Floor of the chassis of a waiter robot, 70 kg laden. Datum: its centre; x backward, y right, mm.

- Casters at (±190, ±168) swivel through it in 92 circles; channel legs, 398 long, are welded on beside them at |x| 141–144 and 236–239.
- Wheels 150 × 40 at (0, ±175), axles 53 above its underside, ride ±10 and leave sideways; their arms, at |y| 138–150, dip to it between x −36 and 34.
- Forks at (−110, ±128): M6 at offsets (∓14, ±29.5), 6 mm dowels at (±14, ±29.5).
- From below: M6 at (55, ±124), M8 at (−45, ±110), M5 at (±90, ±206.5). From above: M4 at (−76, ±83). Driver access at (170, ±110) and (−176, ±98).
- Metal stays 30 from sensors 25 × 160 at (−190, 0) and 60 × 90 at (−76, 0).
- Bumper ring, inside 494 × 430, corners 31, 3 thick; end slots 24 wide at y ±100.

Damp floors; 150 yearly.

The neighbours fix most openings; thickness, lands and hole fits are mine. I laser-cut the plate from 8 mm mild steel. The two sensor windows, 85 × 220 and 120 × 150 mm, leave a land of only 11.5 mm between them, and the thickness keeps the chassis stiff there. It also puts nearly 8 kg low down, which steadies the robot.

The outline is 493 × 429 mm, 0.5 mm inside the bumper ring all round. Two tenons at each end, 20 mm wide, enter the ring's slots and carry its middle; they stop 0.5 mm short of its outer face.

The wheel openings run out through the sides, so a wheel or a whole drive slides out sideways once the bumper ring and the base covers are off. Each fork's dowels sit in holes reamed to 5.98 mm, 65 mm apart. They set its direction, and the screws in their 6.6 mm holes only clamp. The M4 holes are tapped straight into the plate. Powder coating keeps off the damp; the reamed and tapped holes are plugged meanwhile, as the coat would spoil their fits.

CAD program (CadQuery, mm):

```python
"""Bottom plate. 8 mm steel, the datum of the robot: stiff round the sensors' windows, and its weight lies low. Its underside is z = 0."""

import cadquery as cq

BUMPER_L = 536
BUMPER_W = 472
BUMPER_R = 52
BUMPER_T = 18
CLEAR = {3: 3.4, 4: 4.5, 5: 5.5, 6: 6.6, 8: 9}
FLOOR_T = 8
RAIL_T = 3
RAIL_IN = BUMPER_T + RAIL_T
FLOOR_L, FLOOR_W, FLOOR_R = BUMPER_L - 2 * RAIL_IN, BUMPER_W - 2 * RAIL_IN, BUMPER_R - RAIL_IN
RAIL_GAP = 0.5
TENON_Y = 100
TENON_W = 20
WHEEL_D = 150
WHEEL_W = 40
TRACK = 350
GEAR_Y = 138
SWING_T = 12
SWING_W = 44
SWING_OUT = GEAR_Y + SWING_T
PIVOT_X = -110
PIVOT_Y = SWING_OUT - SWING_W / 2
FORK_PITCH = (28, 59)
FLOOR_SEAT = 5.98
ROD_X = 55
ROD_Y = 124
CASTER_X = 190
CASTER_Y = 168
CASTER_ROOM = 92
BEAM_L = 398
PILLAR_X = -45
PILLAR_END_X = 170
PILLAR_Y = 110
TAPE_SENSOR = (25, 160, 20)
TAG_X = -76
TAG_READER = (60, 60, 20)
STEEL_FREE, TAG_WINDOW_W, TAG_BRIDGE_Y = 30, 150, 83  # both sensors keep this far from plate and beam; the reader's window and the screws of its bridge
BASE_BLOCK_X = 90
BASE_BLOCK_Y = 206.5
BOTH = (-1, 1)


def grid(a, b):
    return [(i * a / 2, j * b / 2) for i in BOTH for j in BOTH]


def rounded(points, length, width, radius):
    return (
        cq.Workplane("XY")
        .pushPoints(points)
        .box(length, width, FLOOR_T, centered=(True, True, False))
        .edges("|Z")
        .fillet(radius)
    )


def holes(d, points):
    return cq.Workplane("XY").pushPoints(points).circle(d / 2).extrude(FLOOR_T)


MID_PILLARS = [(PILLAR_X, s * PILLAR_Y) for s in BOTH]
END_PILLARS = [(PILLAR_END_X, s * PILLAR_Y) for s in BOTH]
RODS = [(ROD_X, s * ROD_Y) for s in BOTH]
FORK_TAPS, FORK_SEATS = ([(k * FORK_PITCH[0] / 2, k * lean * FORK_PITCH[1] / 2) for k in BOTH] for lean in BOTH)
FORK_HOLES, FORK_DOWELS = ([(PIVOT_X + x, s * PIVOT_Y + y) for s in (1, -1) for x, y in points] for points in (FORK_TAPS, FORK_SEATS))
BASE_BLOCKS = grid(2 * BASE_BLOCK_X, 2 * BASE_BLOCK_Y)
BRIDGE_SCREWS = [(TAG_X, s * TAG_BRIDGE_Y) for s in BOTH]

end, tip = FLOOR_L / 2 - RAIL_GAP, FLOOR_L / 2 + RAIL_T - RAIL_GAP
caster_rooms = (
    cq.Workplane("XY")
    .pushPoints(grid(2 * CASTER_X, 2 * CASTER_Y + CASTER_ROOM))
    .slot2D(2 * CASTER_ROOM, CASTER_ROOM, 90)
    .extrude(FLOOR_T)
)
plate = (
    rounded([(0, 0)], 2 * end, FLOOR_W - 2 * RAIL_GAP, FLOOR_R - RAIL_GAP)
    .union(rounded(grid(2 * tip - TENON_W, 2 * TENON_Y), TENON_W, TENON_W, 1.5))
    .cut(caster_rooms)
    .edges("|Z")
    .filter(lambda e: abs(e.Center().y) > BEAM_L / 2)
    .fillet(2)
    .cut(holes(16, END_PILLARS))  # for the driver
    .cut(rounded([(0, s * (TRACK + WHEEL_W) / 2) for s in BOTH], WHEEL_D - 8, 2 * WHEEL_W + 8, 4))  # open, so that wheel or whole drive slides out sideways
    .cut(rounded([(-4, s * (GEAR_Y + 12)) for s in BOTH], 96, 28, 4))  # for the swing arm at full droop
    .cut(rounded([(-CASTER_X, 0)], TAPE_SENSOR[0] + 2 * STEEL_FREE, TAPE_SENSOR[1] + 2 * STEEL_FREE, 20))
    .cut(rounded([(TAG_X, 0)], TAG_READER[0] + 2 * STEEL_FREE, TAG_WINDOW_W, 20))
)
for d, points in ((CLEAR[8], MID_PILLARS), (CLEAR[6], RODS + FORK_HOLES), (FLOOR_SEAT, FORK_DOWELS), (CLEAR[5], BASE_BLOCKS), (4, BRIDGE_SCREWS)):
    plate = plate.cut(holes(d, points))

result = plate
```
